Left post for one of the two arms that lift a toy car's canopy. Datum: the middle of the floor of its socket in the chassis.

The socket is 8.1 mm long, 5.6 mm wide and 4 mm deep. A 2.6 mm tapping screw comes up through its floor and reaches 6 mm in. The arm pivots 6 mm ahead of the datum and 43.9 mm above it. It is 2.8 mm thick, with its middle 3.2 mm inboard, and swings from 10° to 60° above level, pointing forward. Its pivot is a grooved 3 mm steel pin, 8 mm long under its head, driven in from inboard.

From about 31 to 42 mm up, the post passes a slot in the body that leaves at least 5 mm behind the datum, 11.5 mm ahead and 4.6 mm outboard. Allow 20 N along the raised arm. 60,000 a year.

The post is a short cantilever in a narrow slot, and ABS is stiff enough for it. Its shank is 8 mm by 3 mm, with the long side in the arm's plane. With 20 N along the arm at 60°, 10 N acts forward or back at 35 mm above the foot, and 17 N upright, 6 mm ahead, works against it: (350 - 104) N mm on 32 mm³ is 8 MPa. The arm's offset adds about 5 MPa.

The foot, 8 x 5.5 mm, fills the socket with 0.1 mm of play, so the single screw only has to hold it down and not stop it turning. Its pilot hole is 7 mm deep.

The shank rises straight, then leans forward at 60° to the pivot, in line with the raised arm. There a 9.6 mm head, 5.8 mm thick, gives the grooved pin almost 5 mm of grip. The hole is 2.96 mm and stops 0.8 mm short of the outside, so no pin shows. The mould parts at the flat inner face, and one slide shapes the pilot hole.

The part in FreeCAD (millimetres):

```python
"""Arm post left, in the car's coordinates: x forward, y left (outboard), z up. The middle of the socket's floor lies at (59, 55.7, 15)."""

import math
import FreeCAD as App
import Part
from FreeCAD import Vector

RIB_DRAFT = 0.6
PILOT_D = 2.1
BOSS_D = 5.5
CANOPY_TILT = 4  # nose up when raised
CANOPY_SHUT, CANOPY_RAISED = (127, 47), (103, 84)  # the door's lower front corner
LOW_POST_Z = 15
FRONT_EYE_SHUT = (116.5, 68)
FRONT_PIVOT_X = 65
LINK_PIN_D = 3
ARM_Y = 52.5
ARM_T = 2.8
ARM_POST_X, ARM_POST_T, ARM_POST_HEAD, ARM_POST_HEAD_T = 59, 3, 9.6, 5.8
PIN_GRIP = 0.04


def polar(r, degrees, about=(0, 0)):
    return about[0] + r * math.cos(math.radians(degrees)), about[1] + r * math.sin(math.radians(degrees))


def bearing(a, b):
    return math.degrees(math.atan2(b[1] - a[1], b[0] - a[0]))


def slope(degrees):
    return math.tan(math.radians(degrees))


def grown(outline, by):
    """A polygon with each side moved outward, corners mitred."""
    sense = math.copysign(1, sum(a[0] * b[1] - b[0] * a[1] for a, b in zip(outline, [*outline[1:], outline[0]])))
    out = []
    for a, b, c in zip([outline[-1], *outline], outline, [*outline[1:], outline[0]]):
        n, m = polar(1, bearing(a, b) - 90 * sense), polar(1, bearing(b, c) - 90 * sense)
        k = by / (1 + n[0] * m[0] + n[1] * m[1])
        out.append((b[0] + k * (n[0] + m[0]), b[1] + k * (n[1] + m[1])))
    return out


def stripe(line, width):
    """The outline of a band along a line of points."""
    sides = []
    for k, p in enumerate(line):
        before, after = bearing(*line[max(k - 1, 0):][:2]), bearing(*line[min(k, len(line) - 2):][:2])
        reach = width / 2 / math.cos(math.radians(after - before) / 2)
        sides.append([polar(s * reach, (before + after) / 2 + 90, p) for s in (1, -1)])
    return [a for a, _ in sides] + [b for _, b in sides[::-1]]


def prism(outline, y0, y1, draft):
    """A side view polygon at y0, drawn in by the draft on its way to y1."""
    wires = []
    for points, y in ((outline, y0), (grown(outline, -abs(y1 - y0) * slope(draft)), y1)):
        corners = [Vector(px, y, pz) for px, pz in points]
        wires.append(Part.makePolygon(corners + corners[:1]))
    return Part.makeLoft(wires, True, True)


def slab(x0, x1, z0, z1, y0, y1, draft):
    return prism([(x0, z0), (x1, z0), (x1, z1), (x0, z1)], y0, y1, draft)


def raised(point):
    return polar(math.dist(point, CANOPY_SHUT), bearing(CANOPY_SHUT, point) + CANOPY_TILT, CANOPY_RAISED)


def pivot_for(eye, x):
    """A link's fixed pivot lies as far from its eye when shut as when raised."""
    up = raised(eye)
    return x, (eye[1] + up[1]) / 2 - (x - (eye[0] + up[0]) / 2) * (up[0] - eye[0]) / (up[1] - eye[1])


FRONT_EYE = raised(FRONT_EYE_SHUT)
FRONT_PIVOT = pivot_for(FRONT_EYE_SHUT, FRONT_PIVOT_X)
ARM_POST_Y = ARM_Y + ARM_T / 2 + 0.3  # its inner face

(x, z), half, mid = FRONT_PIVOT, ARM_POST_HEAD / 2 - 0.8, ARM_POST_Y + ARM_POST_T / 2
knee = z - (x - ARM_POST_X) * slope(bearing(FRONT_PIVOT, FRONT_EYE))
pivot, outboard = Vector(x, ARM_POST_Y, z), Vector(0, 1, 0)

post = prism(stripe([(ARM_POST_X, LOW_POST_Z + 4), (ARM_POST_X, knee), (x, z)], 2 * half), ARM_POST_Y, ARM_POST_Y + ARM_POST_T, 3)
head = Part.makeCone(ARM_POST_HEAD / 2, ARM_POST_HEAD / 2 - ARM_POST_HEAD_T * slope(6), ARM_POST_HEAD_T, pivot, outboard)
foot = [slab(ARM_POST_X - half, ARM_POST_X + half, LOW_POST_Z, LOW_POST_Z + 8.5, ARM_POST_Y, mid - side * BOSS_D / 2, RIB_DRAFT) for side in (1, -1)]
post = post.fuse(head).removeSplitter().multiFuse(foot).removeSplitter()

pilot = Part.makeCylinder(PILOT_D / 2, 7, Vector(ARM_POST_X, mid, LOW_POST_Z))
pin_hole = Part.makeCylinder((LINK_PIN_D - PIN_GRIP) / 2, ARM_POST_HEAD_T - 0.8, pivot, outboard)
result = post.cut(pilot).cut(pin_hole).removeSplitter()
Part.show(result)
```
